The stem carries a suction head, slides up 10 mm against a spring and leads the vacuum through. Heights are from its lower face, at rest.

- Head: flat top, with a spigot of 9.92 x 13.2 standing up from it on a flange of 15 x 1.5. Two O-rings of 8 x 1 on the spigot, at 3.4 and 5.7, seal it in the stem's socket. An M4 set screw grips the spigot at 9.8. An M5 gauge port is at the same height, 90° round. The head's screws must stay reachable outside a 34 mm circle.
- Spring: 17.3 inside, stands at 14.
- Bush: 16 bore, from 50.5 to 70.5.
- Guide point: 2 mm, centre at 36.7, tip 6.2 from the axis. It must stop turning and end the stroke, with 200 N.
- Cap: seats at 71.5 on an O-ring of 12 x 1, with a plain neck 12 x 3.5 and M12 x 1 down to 17 below its seat.
- Side knock: 150 N, 13 below the lower face.
- 1,500 a year.

This part moves with the head, so it should be light, and it rubs in a lined bush. Aluminium 6061-T6 with a hard anodised coat does both. It is turned from bar with its foot in one piece, then milled.

The shank is 15.91, which leaves running play in the bush once coated. The side knock bends it most at the bush's lower end: 150 N x 63.5 mm over 305 mm³ is 31 MPa.

The guide groove is 2.1 wide and runs from 25.7 to 38.2. Its lower end meets the point after 10 mm. At full stroke its upper edge is still 2 mm below the bush. Its floor leaves 2.9 mm of wall round the 6 mm bore. The edge is chamfered all round and tumbled before coating.

The foot is 24 across, so the set screw gets 7 mm of wall. Two flats at 22 take a spanner, and one gives the gauge port a flat sealing face.

The part in build123d (millimetres):

```python
"""Stem. Its foot stands on z = 0; side port and guide groove face +x, the set screw -y."""

import math
from build123d import *

BREAK = 0.3  # edge break and lead-in
RING_GLAND = 0.8
FACE_GROOVE = 1.25  # radial room of an O-ring that seals on a face
CUP_H = 4.3
PAD_T = 3.2
PLATE_T = 4
HEAD_H = 13
SPIGOT_D = 10
STEM_D = 16
STEM_PLAY = 0.09  # in the liner as pressed; the coats of stem and seat take 0.035 and leave 0.055
STEM_BORE = 6
FOOT_D, FOOT_H, FOOT_FLATS, FOOT_CHAMFER = 24, 14, 22, 0.4
ROOT_R = 0.4
SIDE_Z = 9.8  # set screw and side port
SET_D = 4
SET_SINK = 4.6
SOCKET_DEPTH, SOCKET_LEAD = 13.6, 0.6  # for the spigot
FLANGE_ROOM_D, FLANGE_ROOM_DEPTH = 15.6, 1.7
STROKE = 10  # ends where the guide groove's end meets the guide screw's point
SLOT_W, SLOT_FLOOR, SLOT_OVERRUN = 2.1, 5.9, 0.5  # guide groove; its floor from the axis
STEM_PILOT_D, STEM_PILOT_DEPTH = 12.1, 4  # takes the cap's neck
STEM_TAP_DEPTH, STEM_DRILL_DEPTH = 19, 22
PIN_D = 2  # h9, a guide point as in DIN 922, which holds the head within 1 degree each way; 200 N at the end of the stroke bends it with 300 MPa, under half of what it bears
SPRING_GAP = 19.5  # from foot to collar
SLEEVE_L = 38
COLLAR_H = 6.4
GUIDE_Z = COLLAR_H / 2
CAP_THREAD_D = 12
CAP_PITCH = 1
PLUG_D = 5
PLATE_Z = CUP_H + PAD_T
HEAD_Z = PLATE_Z + PLATE_T
FOOT_Z = HEAD_Z + HEAD_H
SPRING_Z = FOOT_Z + FOOT_H
SLEEVE_Z = SPRING_Z + SPRING_GAP
CAP_Z = SLEEVE_Z + SLEEVE_L
STEM_L = CAP_Z - FOOT_Z
SLOT_TOP = SLEEVE_Z + GUIDE_Z - FOOT_Z + PIN_D / 2 + SLOT_OVERRUN  # the groove's ends, on the stem
SLOT_BOTTOM = SLOT_TOP - SLOT_OVERRUN - PIN_D - STROKE
UP = (Align.CENTER, Align.CENTER, Align.MIN)


def half_section(*corners):
    """The outline of a turned shape, from (diameter, z) corners."""
    with BuildSketch(Plane.XZ) as section:
        Polygon(*[(d / 2, z) for d, z in corners], align=None)
    return section.sketch


def rims(part, d, z):
    """The round edges of that diameter at that height."""
    return part.edges().filter_by(GeomType.CIRCLE).filter_by(lambda e: abs(2 * e.radius - d) < 1e-3 and abs(e.arc_center.Z - z) < 1e-3)


def point_depth(d, to=0, angle=140):
    """How far a drill's point runs on, from its full diameter to a smaller one."""
    return (d - to) / 2 / math.tan(math.radians(angle / 2))


def groove_outline(r, wider=0):
    """The guide groove at that distance from the stem's axis, wider by so much a side."""
    with BuildSketch(Plane.YZ.offset(r)) as outline:
        with Locations((0, (SLOT_TOP + SLOT_BOTTOM) / 2)):
            SlotOverall(SLOT_TOP - SLOT_BOTTOM + 2 * wider, SLOT_W + 2 * wider, rotation=90)
    return outline.sketch


rod = STEM_D - STEM_PLAY
core = CAP_THREAD_D - CAP_PITCH
with BuildPart() as stem:
    Cylinder(FOOT_D / 2, FOOT_H, align=UP)
    chamfer(stem.edges().filter_by(GeomType.CIRCLE), FOOT_CHAMFER)
    Cylinder(rod / 2, STEM_L, align=UP)
    fillet(rims(stem, rod, FOOT_H), ROOT_R)
    chamfer(rims(stem, rod, STEM_L), BREAK)
    Box(FOOT_FLATS, 2 * FOOT_D, STEM_L, align=UP, mode=Mode.INTERSECT)
    revolve(half_section(
        (0, 0), (FLANGE_ROOM_D + 2 * BREAK, 0), (FLANGE_ROOM_D, BREAK), (FLANGE_ROOM_D, FLANGE_ROOM_DEPTH),
        (SPIGOT_D + SOCKET_LEAD, FLANGE_ROOM_DEPTH), (SPIGOT_D, FLANGE_ROOM_DEPTH + SOCKET_LEAD), (SPIGOT_D, SOCKET_DEPTH),
        (STEM_BORE, SOCKET_DEPTH + point_depth(SPIGOT_D, STEM_BORE)), (STEM_BORE, STEM_L - STEM_DRILL_DEPTH - point_depth(core, STEM_BORE)),
        (core, STEM_L - STEM_DRILL_DEPTH), (core, STEM_L), (0, STEM_L)), Axis.Z, mode=Mode.SUBTRACT)
    with Locations((0, 0, STEM_L)):
        CounterBoreHole(CAP_THREAD_D / 2, CAP_THREAD_D / 2 + FACE_GROOVE, RING_GLAND, STEM_TAP_DEPTH)
        Hole(STEM_PILOT_D / 2, STEM_PILOT_DEPTH)
    extrude(groove_outline(SLOT_FLOOR), STEM_D, mode=Mode.SUBTRACT)
    loft([groove_outline(rod / 2 - BREAK), groove_outline(rod / 2 + BREAK, 2 * BREAK)], mode=Mode.SUBTRACT)  # breaks the groove's edge all round
    with Locations(Plane.YZ * Pos(0, SIDE_Z, FOOT_FLATS / 2)):
        CounterSinkHole(PLUG_D / 2, PLUG_D / 2 + BREAK, FOOT_FLATS / 2, 90)  # M5 side port
    with Locations(Plane.XZ * Pos(0, SIDE_Z, FOOT_D / 2)):
        CounterSinkHole(SET_D / 2, SET_SINK / 2, FOOT_D / 2, 90)

result = stem.part
```
